This part joins a ball guide's runner block to a payload through a profile's slot. The block, 27 mm wide with M3 threads on 20 x 20 mm, has the datum at its top centre. The payload sits at 31 mm height on four M4 screws, 42 x 34.5 mm apart, and two 4 mm pins at ±17.25 mm across. The slot is 14 mm wide, between lips at heights 17 to 22 mm; below them, the profile's inner walls stand at ±18.9 mm beside the magnets. A 26 mm wide steel strip arches over it at 55 mm radius, its underside 28.15 mm up. Strip deflectors plug in at ±20 mm along the travel, 19.5 mm up; buffers meet the ends 6 mm up. Each flank holds a 3 x 10 mm magnet 1.5 mm up and a switch flag at ±21.8 mm, 25 mm up. A cover screws on at 28.5 mm, and its four hooks, which bear the strip's lift, snap under the ends of the pad rows at ±26.55 mm along the travel, ±18.2 mm across and 24.2 mm up. Loads are 600 N down, 300 N sideways or 5.5 Nm of roll. We build 5,000 a year.

The payload must be held on both sides of the strip and yet hang on a neck that fits the slot. That shape has undercuts on both flanks, and at 5,000 a year a die with two side cores pays, so it is cast in A380. Only the block's seat, the pads, the flag faces and the holes are machined.

The neck is 12.6 mm wide, with 0.7 mm of play on each side. Cores 6.6 mm wide hollow it and leave 3 mm walls.

Above the slot, a bridge 30.6 mm long joins two rows of 6 mm wide pads. Its top is crowned at 55 mm radius like the strip and clears it by 1.0 mm. With 319 N on one row from roll, its weakest section, 8 mm off the middle through the screw holes, sees 319 × 9.25/47 = 63 MPa.

The M4 threads run right through the pads, about 8 mm. The 66 mm base ends in upright faces for the buffers.

The model, in CadQuery:

```python
"""Slide body."""

from math import radians, tan
import cadquery as cq

DRAFT = 1.5
CORE_DRAFT = 3
STOCK = 0.4  # left on cast and extruded faces that are milled
LEAD_IN = 0.3
PITCH = {1.6: 0.35, 2: 0.4, 2.5: 0.45, 3: 0.5, 4: 0.7}  # ISO 261 coarse threads
M3_CLEAR = 3.4
UNDER_TOOL = 0.8  # a blind hole is drilled this much deeper than it is tapped or reamed
SIZE = 45
SENSOR_GROOVE_Z = 24.5
SEAT_Z = 10
SEAT_PLAY = 0.3
GLUE_GAP = 0.04
BLOCK_W = 27
BLOCK_H = 13
BLOCK_HOLES = 20
SLIDE_Z, PAD_Z = SEAT_Z + BLOCK_H, 54
PAD_H = PAD_Z - SLIDE_Z
PAD_L, PAD_W, PAD_Y, PAD_R = 52.6, 6, 17.25, 0.6
PAD_THREAD_X, PIN_D, PIN_PILOT_D, PIN_DEEP = 21, 4, 3.8, 4.5  # M4 threads and 4 H7 holes for ISO 2338 pins fix the payload
COVER_SCREW_X, PAD_GAP, GAP_H = 8.5, 8, 28.5
FLAG_L, FLAG_Y, FLAG_H, FLAG_R = 28.4, 21.8, 27, 1.3  # the milled face for a switch flag, on each flank, just proud of the cover
FLAG_HOLE_X, FLAG_HOLE_H, FLAG_THREAD = 12, 25, 4
BASE_L, BASE_W, SHOULDER, FLANGE_H, CAST_R = 66, 32, 1.5, 12, 1
TOWER_L, NECK_W, TOWER_H = 54, 12.6, 19.5  # the deflectors stand on the tower
BRIDGE_L, BRIDGE_H = 30.6, 27.1  # the bridge is crowned like the strip that passes over it
WAIST_L, WAIST_LOW_H, WAIST_HIGH_H = 57, 5.5, 22.5  # the profile's lips run in the waist
FOOT_H, SPOT_D = 5, 6  # seats of the four block screws, and the holes that lead to them
POCKET_W, POCKET_DRAFT = 6.6, 2
POCKETS = ((0, 24.6, 23), (19.6, 9, 16.3), (22.4, 14.6, 8.5))  # middle, length and height of each core
PEG_X = 20
PEG_D = 3
ROD_D, ROD_L, ROD_Y, ROD_PLAY = 3, 10, 16.6, 0.1  # a rod magnet in each flank, poles along the travel, works the switches on the profile
ROD_H, ROD_BOSS_L, ROD_BOSS_Y = SENSOR_GROOVE_Z - SLIDE_Z, 20, 18.2  # the profile's wall is too near for a rod to leave its trough
STRIP_W = 26
LIFT_R = 55
HOOK_X, HOOK_Y, HOOK_Z = PAD_L / 2 + 0.25, 18.2, 47.2  # four hooks snap under the wings' ends and bear the strip's lift
HOOK_W = 2.6
BARB_ANGLE = 30
BLOCK_SCREWS = [(i * BLOCK_HOLES / 2, j * BLOCK_HOLES / 2) for i in (-1, 1) for j in (-1, 1)]
PAD_THREADS = [(i * PAD_THREAD_X, j * PAD_Y) for i in (-1, 1) for j in (-1, 1)]
PIN_HOLES = [(0, j * PAD_Y) for j in (-1, 1)]
COVER_SCREWS = [(-j * COVER_SCREW_X, j * PAD_Y) for j in (-1, 1)]
PEGS = [(i * PEG_X, 0) for i in (-1, 1)]


def slope(height, angle=DRAFT):
    return height * tan(radians(angle))


def rounded_rect(length, width, radius):
    return cq.Sketch().rect(length, width).vertices().fillet(radius)


def level(z):
    return cq.Workplane("XY", origin=(0, 0, z))


def slide_waist():
    """The room for one of the profile's lips, on the +Y side; a side core of the die forms it."""
    height, grow = WAIST_HIGH_H - WAIST_LOW_H, slope(SIZE)
    inner = rounded_rect(height, WAIST_L, 1.5 * CAST_R)
    outer = rounded_rect(height + 2 * grow, WAIST_L + 2 * grow, 1.5 * CAST_R + grow)
    waist = (
        cq.Workplane("ZX", origin=(0, NECK_W / 2, (WAIST_LOW_H + WAIST_HIGH_H) / 2))
        .placeSketch(inner, outer.moved(cq.Location((0, 0, SIZE))))
        .loft()
        .faces("<Y")
        .edges()
        .fillet(CAST_R)
    )
    # It also bevels both ends of the wing from below, for the cover's hooks
    end, low = WAIST_L / 2 - CAST_R, WAIST_HIGH_H - 2 * CAST_R
    catch = HOOK_Z - SLIDE_Z - slope(HOOK_Y - HOOK_W / 2 - STRIP_W / 2)
    corners = [(end, low), (end, catch + slope(end - HOOK_X, BARB_ANGLE)), (HOOK_X - (catch - low) / slope(1, BARB_ANGLE), low)]
    depth = SIZE - STRIP_W / 2 + NECK_W / 2
    near = cq.Wire.makePolygon([cq.Vector(x, STRIP_W / 2, z) for x, z in corners], close=True)
    far = near.offset2D(slope(depth), "intersection")[0].moved(cq.Location((0, depth, 0)))
    bevel = cq.Workplane(obj=cq.Solid.makeLoft([near, far], True))
    return waist.union(bevel).union(bevel.mirror("YZ"))


def rod_trough():
    """The seat of the +Y magnet; the same side core forms it."""
    radius, axis_y = ROD_D / 2 + ROD_PLAY, ROD_Y + ROD_PLAY - GLUE_GAP
    mouth = radius + slope(ROD_D, CORE_DRAFT)
    length, depth = ROD_L + 2 * ROD_PLAY, 3 * ROD_D
    grow = 2 * slope(depth, CORE_DRAFT)
    ends = (
        cq.Workplane("ZX", origin=(0, axis_y - ROD_D, ROD_H))
        .rect(ROD_L, length)
        .workplane(offset=depth)
        .rect(ROD_L + grow, length + grow)
        .loft()
    )
    return (
        cq.Workplane("YZ", origin=(0, axis_y, ROD_H))
        .moveTo(0, radius)
        .threePointArc((-radius, 0), (0, -radius))
        .lineTo(ROD_D, -mouth)
        .lineTo(ROD_D, mouth)
        .close()
        .extrude(ROD_L, both=True)
        .intersect(ends)
    )


def slide_casting():
    """The slide body as die-cast; the die parts at the shoulders' underside."""
    waist, trough, wing_low = slide_waist(), rod_trough(), SIZE - SLIDE_Z
    grow = 2 * slope(PAD_H - wing_low)
    base = level(-SHOULDER).placeSketch(rounded_rect(BASE_L, BASE_W, 2 * CAST_R)).extrude(SHOULDER + FLANGE_H, taper=DRAFT)
    tower = level(FLANGE_H).rect(TOWER_L, NECK_W + 2 * CAST_R).extrude(TOWER_H - FLANGE_H, taper=DRAFT)
    bridge = level(FLANGE_H).rect(BRIDGE_L, 2 * PAD_Y).extrude(PAD_H - FLANGE_H, taper=DRAFT)
    crown = cq.Workplane("XZ", origin=(0, 0, BRIDGE_H - LIFT_R)).circle(LIFT_R).extrude(SIZE, both=True)
    slide = base.union(tower).union(bridge).intersect(crown)
    # A boss on each flank brings its magnet close to the profile's wall
    bosses = cq.Sketch().rect(ROD_BOSS_L, 2 * ROD_BOSS_Y).vertices().chamfer(3 * CAST_R)
    slide = slide.union(level(-SHOULDER).placeSketch(bosses).extrude(SHOULDER + FLANGE_H, taper=DRAFT))
    # The two wings: each a long and a short pad, with the cover's seat between them
    wing = (
        level(wing_low)
        .placeSketch(rounded_rect(PAD_L + grow, PAD_W + grow, PAD_R))
        .extrude(PAD_H + STOCK - wing_low, taper=DRAFT)
    )
    for x, y in PIN_HOLES:
        slide = slide.union(wing.translate((x, y, 0)))
    gap_l, gap_deep = PAD_GAP - 2 * slope(PAD_H - GAP_H), 2 * (PAD_H - GAP_H)
    gap = (
        level(GAP_H)
        .rect(gap_l, 2 * PAD_W)
        .workplane(offset=gap_deep)
        .rect(gap_l + 2 * slope(gap_deep), 2 * PAD_W + 2 * slope(gap_deep))
        .loft()
    )
    for x, y in COVER_SCREWS:
        slide = slide.cut(gap.translate((x, y, 0)))
    slide = (
        slide.faces(cq.selectors.NearestToPointSelector((0, 0, BRIDGE_H)))
        .edges()
        .filter(lambda e: abs(e.Center().y) > NECK_W)
        .fillet(PAD_R)
    )
    flag = (
        level(wing_low)
        .center(0, FLAG_Y + STOCK - PAD_W / 4)
        .rect(FLAG_L, PAD_W / 2)
        .extrude(FLAG_H - wing_low, taper=DRAFT)
        .faces(">Z")
        .edges("|Y")
        .fillet(FLAG_R)
    )
    slide = slide.union(flag).union(flag.mirror("XZ"))
    for turn in (0, 180):
        for core in (waist, trough):
            slide = slide.cut(core.rotate((0, 0, 0), (0, 0, 1), turn))
    # The recess for the runner block, and the cores above it
    slide = slide.cut(level(-SHOULDER).rect(2 * BASE_L, BLOCK_W - 2 * STOCK).extrude(SHOULDER - STOCK, taper=CORE_DRAFT))
    for x, length, high in POCKETS:
        core = (
            level(-SHOULDER)
            .placeSketch(rounded_rect(length, POCKET_W, 2.5 * CAST_R))
            .extrude(high + SHOULDER, taper=POCKET_DRAFT)
            .faces(">Z")
            .edges()
            .fillet(CAST_R)
        )
        for middle in {x, -x}:
            slide = slide.cut(core.translate((middle, 0, 0)))
    return slide


slide = slide_casting()
# The pads and the flag faces are milled
slide = slide.intersect(level(PAD_H - SIZE).box(2 * BASE_L, 2 * FLAG_Y, SIZE, centered=(True, True, False)))
# The runner block's seat; its +Y side is the reference edge
slide = slide.cut(
    cq.Workplane("XY", origin=(0, -SEAT_PLAY / 2, -SHOULDER))
    .box(BASE_L, BLOCK_W + SEAT_PLAY, SHOULDER, centered=(True, True, False))
)
slide = (
    slide.copyWorkplane(level(BRIDGE_H))
    .pushPoints(BLOCK_SCREWS)
    .cboreHole(M3_CLEAR, SPOT_D, BRIDGE_H - FOOT_H)
    .copyWorkplane(level(TOWER_H))
    .pushPoints(PEGS)
    .cskHole(PEG_D, PEG_D + 2 * LEAD_IN, 90, TOWER_H - FLANGE_H)
    .copyWorkplane(level(PAD_H))
    .pushPoints(PAD_THREADS)
    .cskHole(4, 4 + LEAD_IN, 90, PAD_H - WAIST_HIGH_H)
    .pushPoints(PIN_HOLES)
    .cskHole(PIN_D, PIN_D + LEAD_IN, 90, PIN_DEEP)
    .pushPoints(PIN_HOLES)
    .hole(PIN_PILOT_D, PIN_DEEP + UNDER_TOOL)
    .copyWorkplane(level(GAP_H))
    .pushPoints(COVER_SCREWS)
    .hole(2.5, GAP_H - WAIST_HIGH_H)
)
for side in (-1, 1):
    flank = cq.Plane(origin=(0, side * FLAG_Y, FLAG_HOLE_H), xDir=(1, 0, 0), normal=(0, side, 0))
    flag_holes = [(-FLAG_HOLE_X, 0), (FLAG_HOLE_X, 0)]
    slide = (
        slide.copyWorkplane(cq.Workplane(flank))
        .pushPoints(flag_holes)
        .hole(2, FLAG_THREAD)
        .pushPoints(flag_holes)
        .hole(2 - PITCH[2], FLAG_THREAD + UNDER_TOOL)
    )

result = slide
```
